This is the left wall of a bench-top robot's base, 200 a year. With x from the machine's middle, y back from its front and z up from the bench, it fills the gap between the deck's edge at x −284.7 and a column's face at −310, from y 50 to 623 and z 10 to 110, and may reach inward below the deck. It takes M5 screws at both ends (x −291.5, z 40 and 80), from three cross members resting at z 83.65 (x −277.5, y 110, 310, 510) and from feet (x −295, y 90, 585), and M4 from a floor pan at z 13 (x −277.5, y 80, 340, 600) and from an earth tag, which needs bare metal, at z 83.65 (x −277.5, y 570); outside, a regulator (M5, y 420, 444, z 94) and the column (M5, y 500, 536, z 26, 94; 5 mm dowels, y 500, z 47, 73), which is pushed sideways with 95 N at z 411. At z 60 pass a 12 mm air way (y 365) and a 25 mm cable way (y 532) with its connector's M3 screws at y 512 and 552.

Nearly everything here repeats along one length, so the wall is a hollow 6063 extrusion, sawn to 573 mm, drilled and tapped in a jig and anodised.

Two inward ledges, 15 mm wide and 5 mm thick, carry the cross members and the pan; 5 mm gives an M5 screw six threads. The earth tag sits on the upper ledge. Anodising insulates, so the coat is milled off there, 10 mm across round the tapped hole, before the tag goes on. Two round ports in the section are tapped M5 at each end, so the screws there need no nuts.

Outside, T-slots at z 26 and 94 take the column's and the regulator's screws, since the 3 mm wall is too thin to tap for them. The column's push gives at most 95 x 385 / 68 = 538 N on the upper row of two screws. With nuts 12 mm long that is 269 / (2 x 12 x 2) = 6 MPa of shear in the slot's 2 mm lips. Tightening loads them far more: at 5.5 N m, usual for an M5 screw of class 8.8, it pulls with about 5500 N, which is 115 MPa, and 6063-T6 yields in shear near 100. So the screws in the slots are tightened to 1.5 N m only: about 1500 N each, or 31 MPa, and still well above the 269 N that the push asks of them.

Slots don't locate, so two holes are reamed for the dowels. The air and cable ways go straight through both walls.

The part in CadQuery (millimetres):

```python
"""Left side."""

import cadquery as cq


def grid(us, vs):
    return [(u, v) for u in us for v in vs]


def both(size, middle=0):
    return (middle - size, middle + size)


PLATE = 6.35
LEAD_IN = 0.4
PRESS = 0.02
HALF_W, BASE_D, FOOT_H, DECK_Z = 310, 623, 10, 110
SIDE_T, WALL = 25, 3
INNER = HALF_W - SIDE_T
FASCIA_D = 50
SLOT_Z = (26, 94)
SIDE_PORT_X, SIDE_PORT_Z = INNER + 6.5, (40, 80)
LEDGE_W, LEDGE_T, PAN_Z = 15, 5, 13
LEDGE_X = INNER - LEDGE_W / 2
CROSS, CROSS_Y = 20, (110, 310, 510)
CROSS_Z = DECK_Z - PLATE - CROSS
PAN_SCREW_Y = (80, 340, 600)
FOOT_X, FOOT_Y = INNER + 10, (90, 585)
MID_Z = (FOOT_H + DECK_Z) / 2
AIR_HOLE_Y = 365
SIDE_EARTH_Y = 570
COLUMN_DOWELS = grid(both(13, MID_Z), [500])  # (z, y); the upper one sets the column's place; the lower stands in a slot and sets it plumb
DUCT_Y, DUCT_D = 532, 25
HARNESS_SCREWS = grid(both(20, DUCT_Y), [MID_Z])


def bar(us, zs, r=0):
    """A full-length bar; us are measured outwards from the inner face."""
    body = (
        cq.Workplane("XZ", origin=(-INNER - sum(us) / 2, BASE_D, sum(zs) / 2))
        .rect(us[1] - us[0], zs[1] - zs[0])
        .extrude(BASE_D - FASCIA_D)
    )
    return body.edges("|Y").fillet(r) if r else body


def pins(plane, origin, points, d, depth):
    """Cylinders that cut holes; depth runs along the plane's normal."""
    return cq.Workplane(plane, origin=origin).pushPoints(points).circle(d / 2).extrude(depth)


# Hollow extrusion with two T-slots outside, two ledges inside and two screw ports
profile = bar((0, SIDE_T), (FOOT_H, DECK_Z), 1)
for top in (PAN_Z + LEDGE_T, CROSS_Z):
    profile = profile.union(bar((-LEDGE_W, 0), (top - LEDGE_T, top)))
profile = profile.cut(bar((WALL, SIDE_T - WALL), (FOOT_H + LEDGE_T, DECK_Z - WALL), 1))
for z in SLOT_Z:
    profile = (
        profile.union(bar((15.5, SIDE_T), both(8, z)))
        .cut(bar((18, 23), both(5.5, z)))
        .cut(bar((23, SIDE_T), both(3.1, z)))
    )
for z in SIDE_PORT_Z:
    profile = profile.union(bar((0, SIDE_T), both(WALL / 2, z)))
ports = grid([-SIDE_PORT_X], SIDE_PORT_Z)
length = BASE_D - FASCIA_D
profile = profile.union(pins("XZ", (0, BASE_D, 0), ports, 9, length))
profile = profile.cut(pins("XZ", (0, BASE_D, 0), ports, 4.2, length))

# Tapped holes
profile = (
    profile.cut(pins("XZ", (0, FASCIA_D, 0), ports, 5, -14))
    .cut(pins("XZ", (0, BASE_D, 0), ports, 5, 14))
    .cut(pins("XY", (0, 0, CROSS_Z), grid([-LEDGE_X], CROSS_Y), 5, -LEDGE_T))
    .cut(pins("XY", (0, 0, PAN_Z), grid([-LEDGE_X], PAN_SCREW_Y), 4, LEDGE_T))
    .cut(pins("XY", (0, 0, FOOT_H), grid([-FOOT_X], FOOT_Y), 5, LEDGE_T))
    .cut(pins("XY", (0, 0, CROSS_Z), [(-LEDGE_X, SIDE_EARTH_Y)], 4, -LEDGE_T))
)

# Reamed holes with a lead-in
dowel_d = 5 - PRESS
profile = (
    profile.copyWorkplane(cq.Workplane("ZY", origin=(-HALF_W, 0, 0)))
    .pushPoints(COLUMN_DOWELS)
    .cskHole(dowel_d, dowel_d + 2 * LEAD_IN, 90, depth=WALL)
)

# ways for the air supply and the bridge's cables
profile = (
    profile.cut(pins("YZ", (-HALF_W, 0, 0), [(AIR_HOLE_Y, MID_Z)], 12, SIDE_T))
    .cut(pins("YZ", (-HALF_W, 0, 0), [(DUCT_Y, MID_Z)], DUCT_D, SIDE_T))
    .cut(pins("YZ", (-INNER, 0, 0), HARNESS_SCREWS, 3, -WALL))
)

result = profile
```
